- Task: show a light receiver a small spot on a coloured tile about 18 mm wide, so that it never reads two tiles at once. A spot under 5 mm will do.
- Datum: the floor of the seat that holds the part; z points to the tile.
- Seat: straight bore 6.4 mm across and 1.2 mm deep, with a 5.2 mm opening in its floor. The tube round it ends at z = 3.4.
- Tile: between z = 12.5 and z = 16.5.
- Receiver: its can begins at z = -5.2; the base that carries its chip lies at z = -10.2.
- Visible light: red, green and blue in turn.
- Fingers and cubes may touch the tube's end but should not reach the part.
- 50,000 a year.

The tile is about 14 mm from the lens and the chip roughly 10 mm behind it, so the focal length must be near 6 mm. Clear polycarbonate is tough and can be moulded with polished faces.

Two equal faces of 6.3 mm radius, 1.6 mm apart at the middle, give 5.65 mm. A tile 14 mm from the lens's middle is then imaged at 1 / (1/5.65 - 1/14) = 9.5 mm behind it, about a millimetre short of the receiver's base. The spot's size is to be tested.

The rim is 0.5 mm thick, less than half the seat's depth, and 6.34 mm across, which leaves 0.06 mm for a thin bond. The curved faces end at 5.1 mm across, just inside the opening. The front stands at 1.04 mm, which is 2.36 mm below the tube's end. A cube's corner, rounded to 1 mm and held point first, enters a 6.4 mm bore by about 2 mm, and by 2.1 mm if draft opens the tube's mouth to 6.7 mm, so it stops at least 0.2 mm short of the lens. A rim as thick as the seat is deep would put the front only 1.7 mm below the tube's end, and the corner would touch it.

One side of the rim is cut flat at 2.65 mm from the axis. The gate sits there, so its scar touches neither the seat nor the optics.

The model, in CadQuery:

```python
"""Lens. Biconvex, with a plain rim that is flattened on one side. The origin is the lens's middle, 0.25 mm above the floor of its seat."""

import math
import cadquery as cq

THICK = 7.8
DRAFT = 0.6

LENS = 6.4
LENS_PLAY = 0.06
LENS_CLEAR = 5.2
LENS_CURVE = 6.3
LENS_RIM = 0.5  # thinner than the seat is deep, so that a cube's corner can't reach the front
LENS_FLAT = 2.65  # from the axis to the flat that takes the gate's scar

r, clear, half = (LENS - LENS_PLAY) / 2, LENS_CLEAR / 2 - 0.05, LENS_RIM / 2
crown = half + LENS_CURVE - math.sqrt(LENS_CURVE**2 - clear**2)
mid = crown - LENS_CURVE + math.sqrt(LENS_CURVE**2 - (clear / 2) ** 2)  # height of the curve at half of clear

flat = (
    cq.Workplane("XY")
    .center(0, (LENS_FLAT + LENS) / 2)
    .rect(2 * LENS, LENS - LENS_FLAT)
    .extrude(THICK / 2, taper=DRAFT)
    .mirror("XY", union=True)
)

result = (
    cq.Workplane("XZ")
    .moveTo(0, crown)
    .threePointArc((clear / 2, mid), (clear, half))
    .lineTo(r, half)
    .lineTo(r, -half)
    .lineTo(clear, -half)
    .threePointArc((clear / 2, -mid), (0, -crown))
    .close()
    .revolve(360, (0, 0, 0), (0, 1, 0))
    .cut(flat)
)
```
